We need the turning ring of a robot joint's main bearing, 2,000 a year. The arm's link hangs on it, with 258 Nm of tilt and 369 Nm of shock torque.

Measure from its joint face with the gear ring, z = 0.

- Rollers: 36, each 6 x 5.8 mm, leaning 45 degrees in and out by turns, on an 85 mm circle at z = 14.1. The outer ring's bore is 85.5 mm.
- Gear ring: a 67.994 mm spigot, 3 mm long, enters you with 0.006 mm of play. Grease must not pass this joint.
- On a 77 mm circle: sixteen M4 bolts from 11.25 degrees, entering up to 7 mm; four M3 screws from 45 degrees, entering 3.8 mm; and a 3 mm dowel at 0, held tight 3.5 mm deep.
- A lip seal runs on an 84 mm track, z = 2 to 7.
- Inside, a flexing sleeve stays within 62.8 mm across. A thin diaphragm lies at z = 20.5.

The rollers need a hard track while the bolts need tappable steel, so the ring is 100Cr6, turned from tube and tapped soft. Only the raceway is then induction hardened, and ground.

The raceway is a 90 degree groove, with an undercut 0.5 mm wide for the wheel's run-out. Tilt loads it with 2 × 258 / 0.085 = 6.1 kN, against a static rating of about 33 kN.

The M4 threads are 7 mm deep in holes drilled 9.8 mm. The drill's corner stops about 1.7 mm short of the raceway's flank.

The outside is 84.5 mm, a gap of 0.5 mm to the outer ring, and steps to 84 for the seal. The 66 mm bore clears the flexing sleeve by at least 1.6 mm a side. The front ends at z = 19.5, 1 mm short of the diaphragm. A 0.8 mm deep groove round the spigot bore takes a 1 mm O-ring.

CAD program (build123d, mm):

```python
"""Inner ring. Its joint face with the gear ring, the brief's z = 0, lies at z = 21.5 here."""

from math import cos, radians, sin, sqrt, tan
from build123d import *

REAR_FACE = 6
SPLINE_REAR, SPLINE_FRONT = 11.5, 21.5
EDGE, FINE_EDGE, ROOT = 0.5, 0.3, 0.4
REAR_CIRCLE, REAR_BOLTS = 77, 16
REAR_THREAD, REAR_THREAD_DEPTH = 4, 7  # M4
PITCH = {2: 0.4, 3: 0.5, 4: 0.7}  # ISO 261, coarse
TAP_ROOM = 4  # pitches drilled past a blind thread
DRILL_POINT = 140
SPIGOT_D = 68
SPIGOT_END = 24.5
ROLLER_CIRCLE, ROLLER_Z = 85, REAR_FACE + 29.6
ROLLER_D = 6
INNER_D = 84.5
INNER_BORE = 66
INNER_FRONT = 41
VEE = ROLLER_D / sqrt(2)  # from the rollers' middle to the point of each groove
UNDERCUT_WIDTH, UNDERCUT_DEPTH = 0.5, 0.2  # the grinding wheel's run-out
SEAL_LAND_D = 84
SEAL_LAND_END = 29.5
GROOVE_WIDTH = 1.5
GROOVE_DEPTH = 0.8
REAR_O_RING = SPIGOT_D
SCREW = 3
SCREWS = 4
REAR_SCREW_ANGLE = 45
REAR_SCREW_THREAD = 5
DOWEL_D = 3
DOWEL_L = 16
DOWEL_ROOM = 1
DOWEL_DRILL, DOWEL_PROUD = 2.8, 2.5  # how far the dowel stands out beyond the gear ring's far face
REAR_DOWEL_Z = SPLINE_REAR - DOWEL_PROUD
INNER_RING_SECTION = [
    (REAR_O_RING / 2 + GROOVE_WIDTH, SPLINE_FRONT),
    (SEAL_LAND_D / 2, SPLINE_FRONT, "C", EDGE),
    (SEAL_LAND_D / 2, SEAL_LAND_END, "R", 0.2),
    (INNER_D / 2, SEAL_LAND_END),
    (INNER_D / 2, INNER_FRONT, "C", EDGE),
    (INNER_BORE / 2, INNER_FRONT, "C", EDGE),
    (INNER_BORE / 2, SPIGOT_END + EDGE),
    (SPIGOT_D / 2, SPIGOT_END + EDGE, "R", ROOT),
    (SPIGOT_D / 2, SPLINE_FRONT + GROOVE_DEPTH, "C", FINE_EDGE),
    (REAR_O_RING / 2 + GROOVE_WIDTH, SPLINE_FRONT + GROOVE_DEPTH, "R", ROOT),
]


def polar(r, angle):
    return r * cos(radians(angle)), r * sin(radians(angle))


def spaced(count, first=0):
    return [first + 360 * k / count for k in range(count)]


REAR_BOLT_ANGLES = spaced(REAR_BOLTS, 180 / REAR_BOLTS)
REAR_SCREW_ANGLES = spaced(SCREWS, REAR_SCREW_ANGLE)


def on_circle(d, angles, z, from_rear=False):
    """Places for holes on a circle, entered from the front or from the rear."""
    return [Pos(*polar(d / 2, a), z) * Rot(180 * from_rear, 0, 0) for a in angles]


def half_section(corners):
    """The sketch of a half section, in the XZ plane."""
    with BuildSketch() as sketch:
        with BuildLine():
            Polyline([c[:2] for c in corners], close=True)
        make_face()
        for r, z, kind, size in (c for c in corners if len(c) == 4):
            corner = sketch.vertices().sort_by_distance((r, z, 0))[0]
            chamfer(corner, size) if kind == "C" else fillet(corner, size)
    return Plane.XZ * sketch.sketch


def drilled_depth(thread, depth):
    return depth + TAP_ROOM * PITCH[thread]


def blind_hole(d, depth, drill, drill_depth):
    """A tapped or reamed hole along -z, with the drilled hole and its point below it."""
    point = drill / 2 / tan(radians(DRILL_POINT / 2))
    with BuildPart() as hole:
        revolve(half_section([(0, 0), (d / 2, 0), (d / 2, -depth), (drill / 2, -depth), (drill / 2, -drill_depth), (0, -drill_depth - point)]), Axis.Z)
    return hole.part


def tapped_hole(thread, depth):
    return blind_hole(thread, depth, thread - PITCH[thread], drilled_depth(thread, depth))


def led_in(d):
    """The radii of a countersunk hole, and its angle."""
    return {"radius": d / 2, "counter_sink_radius": d / 2 + FINE_EDGE, "counter_sink_angle": 90}


def raceway(side, back=0, undercut=UNDERCUT_WIDTH):
    """The 90 degree groove and its undercut: side is 1 in the outer ring and -1 in the inner one; back sets the flanks back."""
    middle, half, point = ROLLER_CIRCLE / 2, undercut / 2, VEE + back * sqrt(2)
    flank = [(middle, point), (middle + side * (point - half), half), (middle + side * (VEE + UNDERCUT_DEPTH), half)]
    return [(r, ROLLER_Z - z) for r, z in flank] + [(r, ROLLER_Z + z) for r, z in reversed(flank)]


REAR_DOWEL_DEPTH = REAR_DOWEL_Z + DOWEL_L - SPLINE_FRONT

bolt_thread, screw_thread = tapped_hole(REAR_THREAD, REAR_THREAD_DEPTH), tapped_hole(SCREW, REAR_SCREW_THREAD)
dowel_seat = blind_hole(DOWEL_D, REAR_DOWEL_DEPTH, DOWEL_DRILL, REAR_DOWEL_DEPTH + DOWEL_ROOM)
with BuildPart() as ring:
    revolve(half_section(INNER_RING_SECTION), Axis.Z)
    revolve(half_section(raceway(-1)), Axis.Z, mode=Mode.SUBTRACT)
    with Locations(on_circle(REAR_CIRCLE, REAR_BOLT_ANGLES, SPLINE_FRONT, from_rear=True)):
        add(bolt_thread, mode=Mode.SUBTRACT)
    with Locations(on_circle(REAR_CIRCLE, REAR_SCREW_ANGLES, SPLINE_FRONT, from_rear=True)):
        add(screw_thread, mode=Mode.SUBTRACT)
    with Locations(on_circle(REAR_CIRCLE, [0], SPLINE_FRONT, from_rear=True)):
        add(dowel_seat, mode=Mode.SUBTRACT)
        CounterSinkHole(**led_in(DOWEL_D), depth=REAR_DOWEL_DEPTH)

result = ring.part
```
